- Closes the service opening in a mobile robot's deck and carries a load tray.
- Opening: 480 x 395 mm, corner radius 40, in a 1.52 mm deck sheet.
- Datum: centre of the opening; x along the 480 side.
- This part lies on three tubes along x, 31.75 wide with 4.5 mm corners, at y = −182.5, 2.5 and 182.5. The middle tube has M4 threads at x = ±140. The deck lies on two more such tubes, along y at x = ±255, with their tops at the same height.
- The tray, 370 x 330, is centred at y = 2.5. It is held from below by M4 screws at x = ±179, y = −87.5 and 92.5.
- A soft seal, 10 wide, is glued round the top of the rim and laps 3 mm over the deck. It must be pressed on the deck when the hatch is screwed down.
- Load: 400 N on the tray.
- Indoors; 50 a year.

The seal decides the thickness. The deck is 1.52 mm thick and the tubes under both parts are level, so a hatch of 1.21 mm sits 0.31 mm lower. Where a tube carries the deck, the overlapping seal is bent up by that much and presses on it without any clamp of its own.

An opening of 395 mm is too long for that. The deck then reaches only 0.9 mm over the outer tube on the −y side, above its rounded corner, and so spans 480 mm freely. A 1.52 mm sheet sags about 1.3 mm over that length by its own weight, away from the seal. So the deck's designer is asked to shorten the opening to 375 mm in y, about the same centre, and the seal's designer to shorten the seal by the same 20 mm. The deck's edge then lies on 6.4 mm of the outer tubes' flat, and the hatch is drawn to suit, 374 mm in y. It needs the shorter opening: in one of 395 mm it would leave 10.5 mm open along each long side.

The sheet does not have to span the opening. The tubes leave gaps of about 150 mm. The tray stiffens the sheet there and ends within 5 mm of the outer tubes' edges, so the sheet alone carries the load only over that strip.

It is laser-cut from DC01 sheet and powder coated. At 479 x 374 with 39.5 mm corners it has 0.5 mm of play all round. Six 4.5 mm holes take the screws: two on the middle tube, and four for the tray, whose heads hang free between the tubes.

The model, in build123d:

```python
"""Hatch."""

from build123d import *

THREADS = {2.5: (0.45, 2.05, 2.9, 4.5), 3: (0.5, 2.5, 3.4, 5.5), 4: (0.7, 3.3, 4.5, 7), 5: (0.8, 4.2, 5.5, 8.5), 6: (1, 5, 6.6, 10), 8: (1.25, 6.8, 9, 13), 10: (1.5, 8.5, 11, 16)}
HATCH, HATCH_Y, OPENING_R = (480, 375), 162.5, 40  # the opening, whose long edges lie on the flat of the outer tubes
HATCH_SHEET = 1.21
TRAY = (370, 330, 15)
TRAY_Y = 165
TRAY_WALL = 12
TRAY_SCREWS = (TRAY[0] - TRAY_WALL, 180)
HATCH_SCREW_X = 140
SIDES = (-1, 1)


def clear(size):
    return THREADS[size][2]


def corners(x, y, at=(0, 0)):
    """The four corners of a rectangle of holes."""
    return [(at[0] + a * x / 2, at[1] + b * y / 2) for a in SIDES for b in SIDES]


HATCH_BOLTS = [(s * HATCH_SCREW_X, 0) for s in SIDES]  # from the tray's middle

with BuildPart() as p:
    with BuildSketch():
        RectangleRounded(HATCH[0] - 1, HATCH[1] - 1, OPENING_R - 0.5)
        with Locations([(x, y + TRAY_Y - HATCH_Y) for x, y in corners(*TRAY_SCREWS) + HATCH_BOLTS]):
            Circle(clear(4) / 2, mode=Mode.SUBTRACT)
    extrude(amount=HATCH_SHEET)

result = p.part
```
